A blasting robot's head turns on a crossed-roller bearing in the end of its forearm. We need the part that holds the bearing's outer ring in and carries the shaft seal before it.

The forearm's machined front face is zero. The bearing, 120 outside, stands 12 proud of it; its outer ring is about 6.5 thick at the face. A hub of 95 turns in the middle. The seal is 95 x 115 x 12. A flat disc of 146 turns with the head, its near face at 45, and the gap before it must be 0.5 to keep shot out, so nothing may stand up there. The forearm has six M6 threads on a circle of 135, in a machined seat 152 across. Jet and hose bend the joint with 0.5 kN m. 20 machines a year.

Bearing and seal need bores on one axis, so this is a ring turned from S355 hollow bar, 150 outside.

Inside it has three steps. A bore of 120 goes over the bearing and ends at a lip at 12, which narrows to 108 and presses on the outer ring only. The ring itself starts at 0.2, clear of the forearm's face, so all of the screws' force goes into the bearing. From 32.5 to 44.5 a bore of 115 takes the seal, and the end face leaves 0.5 to the turning disc.

Six holes for M6 are counterbored 6.5 deep, which sinks the heads 0.5 below that face. Between counterbore and seal 4.5 of wall is left. The bending pulls 4 x 500 / (6 x 0.135) = 2.5 kN on the worst screw, well under a preload of some 15 kN.

The part in build123d (millimetres):

```python
"""Roll ring."""

import math
from build123d import *

def polar(r, angle):
    return (r * math.cos(math.radians(angle)), r * math.sin(math.radians(angle)))


def circle_of(pcd, count, start=0):
    return [polar(pcd / 2, start + 360 * k / count) for k in range(count)]


def on(frame, points, z=0):
    return [frame * Pos(u, v, z) for u, v in points]


HERE = Location()
DOWN = (Align.CENTER, Align.CENTER, Align.MAX)
CLEAR = {3: 3.4, 4: 4.5, 5: 5.5, 6: 6.6, 8: 9, 10: 11, 12: 13.5, 14: 16, 16: 17.5}
COUNTERBORE = {6: 11, 8: 15, 10: 18, 12: 20}
LEAD_IN = 1
ROLL_BEARING = (80, 120, 16)
ROLL_RECESS = 4
ROLL_BORE = 108
ROLL_SEAL = (95, 115, 12)
ROLL_RING_D = 150
ROLL_RING_H = 44.5
ROLL_RING_BOLTS = circle_of(135, 6)


def run_of(points, closed):
    """Lines through (x, y) or (x, y, corner radius)."""
    spots, marks = [Vector(p[0], p[1]) for p in points], []
    for k, point in enumerate(points):
        here = spots[k]
        if len(point) < 3:
            marks.append((here,))
            continue
        a, b = (spots[k - 1] - here).normalized(), (spots[(k + 1) % len(spots)] - here).normalized()
        half = math.radians(a.get_angle(b)) / 2
        leg = point[2] / math.tan(half)
        marks.append((here + a * leg, here + (a + b).normalized() * point[2] * (1 / math.sin(half) - 1), here + b * leg))
    lines = [Edge.make_line(a[-1], b[0]) for a, b in zip(marks, marks[1:] + marks[:closed]) if (a[-1] - b[0]).length > 1e-6]
    return lines + [Edge.make_three_point_arc(*m) for m in marks if len(m) == 3]


def outline(*points):
    return Face(Wire(run_of(points, True)))


def half_section(*steps, bore=()):
    """A turned piece from its steps (diameter, from, to), outside and inside, with a lead-in on every edge that stands out."""
    points = [(d / 2, z) for d, *ends in steps for z in ends]
    points += [(d / 2, z) for d, *ends in bore for z in ends][::-1] or [(0, steps[-1][2]), (0, steps[0][1])]
    spots, shape = [Vector(*p) for p in points], []
    for k, here in enumerate(spots):
        a, b = spots[k - 1] - here, spots[(k + 1) % len(spots)] - here
        size = LEAD_IN if min(a.length, b.length) > 6 else LEAD_IN / 2
        shape += [here + a.normalized() * size, here + b.normalized() * size] if here.X and a.cross(b).Z < 0 and min(a.length, b.length) > 1.2 else [here]
    return Plane.XZ * outline(*((p.X, p.Y) for p in shape))


def holes(places, d, depth=None):
    """Through holes, or holes that go depth along -z of their places."""
    with Locations(*places):
        if depth:
            Cylinder(d / 2, depth, align=DOWN, mode=Mode.SUBTRACT)
        else:
            Hole(d / 2)


def counterbores(places, screw):
    holes(places, CLEAR[screw])
    holes(places, COUNTERBORE[screw], screw + 0.5)


grip, seal = ROLL_BEARING[2] - ROLL_RECESS, ROLL_RING_H - ROLL_SEAL[2]
with BuildPart() as ring:
    revolve(half_section((ROLL_RING_D, 0.2, ROLL_RING_H), bore=[(ROLL_BEARING[1], 0.2, grip), (ROLL_BORE, grip, seal), (ROLL_SEAL[1], seal, ROLL_RING_H)]))
    counterbores(on(HERE, ROLL_RING_BOLTS, ROLL_RING_H), 6)

result = ring.part
```
